We need the cover for an open trough that holds a robot's cameras. Datum: middle of the trough's underside, at the arm's axis; x points to the rear, z up.

The trough is 135 mm wide outside, with 3 mm side walls that end at z = 83. Each wall has two Ø4.5 holes, at x = −27 and 106, z = 76. Inside, ribs on the walls reach up to z = 61.5. Two end plates stand at x = −52 and x = 126. They are 114 mm high with R22 corners, and the cover has to continue their outline.

The instruments reach z = 89 and stay within 53 mm of the middle plane. The cover comes off for service while the head stays on the arm, and no screw should show from above. Wiping and light knocks are the only loads. 120 a year.

Like the outline it completes, the lid has one section all along, so it is sawn from a 6063 extrusion with 3 mm walls. It is 177.6 mm long, which leaves 0.2 mm at each end plate, and it starts at z = 83.4, so a 0.4 mm seam keeps it from binding on the trough.

The screws have to come from the sides. A lip, 5 mm thick, therefore hangs down inside each wall to z = 69, clear of the ribs by 7.5 mm and, until the screws are tight, of the wall by 0.8 mm. It carries the M4 threads, 5 mm long. It also laps the seam by 14 mm, so nothing falls straight in there. The 0.2 mm gaps at the end plates have no such lap and stay open from above, so the lid is wiped with a damp cloth, not a wet one.

The lips' inner faces are 58.7 mm from the middle, which clears the instruments by 5.7 mm when the lid is lifted off. Lips and roof come from the same die, so nothing has to be welded on.

The lips need that gap of 0.8 mm a side. They are 127.4 mm across and the trough, an extrusion too, is 129 mm wide inside, but such open widths vary by about ±0.8 mm on each piece, so with a gap of 0.1 mm many lids would jam. The whole lid is therefore 1.4 mm narrower than the trough, 133.6 mm. The screws spread the lid's sides until the lips' lower edges meet the walls. At the nominal widths that takes about 100 N at each screw, and the sides, which tilt by about 1°, then lie about 0.2 mm inside the trough's. If only the lips stood further in, the sides would end up about 0.5 mm proud. The roof and its corners stay up to about 0.7 mm inside the end plates' outline, so no edge of the lid stands out there.

CAD program (CadQuery, mm):

```python
"""Head lid."""

import cadquery as cq

HEAD_L, HEAD_W, HEAD_H, HEAD_R, HEAD_FRONT = 190, 135, 114, 22, -60
HEAD_WALL = 3
HEAD_SEAM = 83
HEAD_GAP = 0.4
BEZEL_T, BACK_T = 8, 4
HEAD_X = (HEAD_FRONT + BEZEL_T, HEAD_FRONT + HEAD_L - BACK_T)
LID_SCREW_D = 4
LID_SCREW_X, LID_SCREW_Z, LID_LIP = (-27, 106), 76, 5
LID_W = HEAD_W - 1.4  # gives the lips 0.8 a side in the trough, since the open widths of both extrusions vary; the screws spread the lid
LID_LIP_Y = LID_W / 2 - HEAD_WALL - 0.1
LID_X = (HEAD_X[0] + 0.2, HEAD_X[1] - 0.2)
LID_L = LID_X[1] - LID_X[0]


def section_plane():
    return cq.Workplane("YZ", origin=(LID_X[0], 0, 0))


def head_block(inset=0):
    return (
        section_plane()
        .center(0, HEAD_H / 2)
        .rect(LID_W - 2 * inset, HEAD_H - 2 * inset)
        .extrude(LID_L)
        .edges("|X")
        .fillet(HEAD_R - inset)
    )


below_seam = (
    section_plane()
    .center(0, HEAD_SEAM + HEAD_GAP - HEAD_H / 2)
    .rect(2 * HEAD_W, HEAD_H)
    .extrude(LID_L)
)

lips = (
    section_plane()
    .pushPoints([(j * (LID_LIP_Y - LID_LIP / 2), LID_SCREW_Z + 1) for j in (-1, 1)])
    .rect(LID_LIP, 16)
    .extrude(LID_L)
)

lip_roots = (
    section_plane()
    .pushPoints([(j * (LID_LIP_Y - LID_LIP / 2 + 0.5), HEAD_SEAM + HEAD_GAP + 2) for j in (-1, 1)])
    .rect(LID_LIP + 1, 4)
    .extrude(LID_L)
)

# one drill line crosses both lips
screw_holes = (
    cq.Workplane("XZ", origin=(0, LID_LIP_Y, 0))
    .pushPoints([(x, LID_SCREW_Z) for x in LID_SCREW_X])
    .circle(LID_SCREW_D / 2)
    .extrude(2 * LID_LIP_Y)
)

result = (
    head_block()
    .cut(head_block(HEAD_WALL))
    .cut(below_seam)
    .union(lip_roots)
    .union(lips)
    .cut(screw_holes)
)
```
